- Ties the lower parts of two uprights together across the open side of a robot's axle, and takes the knock if the robot drives into something.
- Needed: 40 a year.
- Datum: the uprights' flat faces, in one plane, and the midpoint between them.
- Each upright is 34 mm wide, with its middle 87 mm from the midpoint. There it has one M8 thread, usable for 18 mm.
- Pull between the uprights: 1,030 N, from a wheel load on the steering joints.
- Frontal push at mid-span: 1,000 N, all wheels driving at peak.
- Leaves and stems brush past, so nothing may catch them.
- Mud and hosing; no moving parts touch it.

Plants slide off a round bar, so I start from 26 mm bright bar in 6061, 216 mm long, with 2 mm chamfers at the ends. It reaches 4 mm past each upright.

The push at mid-span gives 1,000 × 174 / 4 = 43.5 Nm. On roughly 1,600 mm³ that is 27 MPa, so aluminium is ample, and the pull hardly counts.

A round bar would touch the uprights along a line and rock. A flat, milled 12 mm from the axis, gives it a proper seat. Two 9 mm holes, 174 mm apart, take M8 screws. Their 15 mm counterbores are 11 mm deep, which sinks the 8 mm heads 3 mm below the bar's crown. That leaves 14 mm of metal under each head, and an M8 x 30 screw then reaches 16 mm into the upright.

CAD program (CadQuery, mm):

```python
"""Brace bar. Along z, from one end on the bar's axis; its flat, toward +x, lies on the uprights.

The uprights' faces are at x = 12, and the midpoint between them is at z = 108.
"""

import cadquery as cq

UPRIGHT_X = 87
BAR_D = 26
BAR_L = 216
BAR_FLAT = 12
BAR_SEAT = 2
CLEAR = {3: 3.4, 4: 4.5, 5: 5.5, 6: 6.6, 8: 9, 10: 11, 12: 13}

BAR_CHAMFER = 2
BAR_HOLE_Z = [BAR_L / 2 + x for x in (-UPRIGHT_X, UPRIGHT_X)]
BAR_COUNTERBORE = 15

beyond_flat = cq.Workplane("YZ", origin=(BAR_FLAT, 0, 0)).rect(2 * BAR_D, 3 * BAR_L).extrude(BAR_D)

bar = (
    cq.Workplane("XY")
    .circle(BAR_D / 2)
    .extrude(BAR_L)
    .edges("%CIRCLE")
    .chamfer(BAR_CHAMFER)
    .cut(beyond_flat)
    .copyWorkplane(cq.Workplane("ZY", origin=(-BAR_D / 2, 0, 0)))
    .pushPoints([(z, 0) for z in BAR_HOLE_Z])
    .cboreHole(CLEAR[8], BAR_COUNTERBORE, BAR_D / 2 - BAR_SEAT)
)

result = bar
```
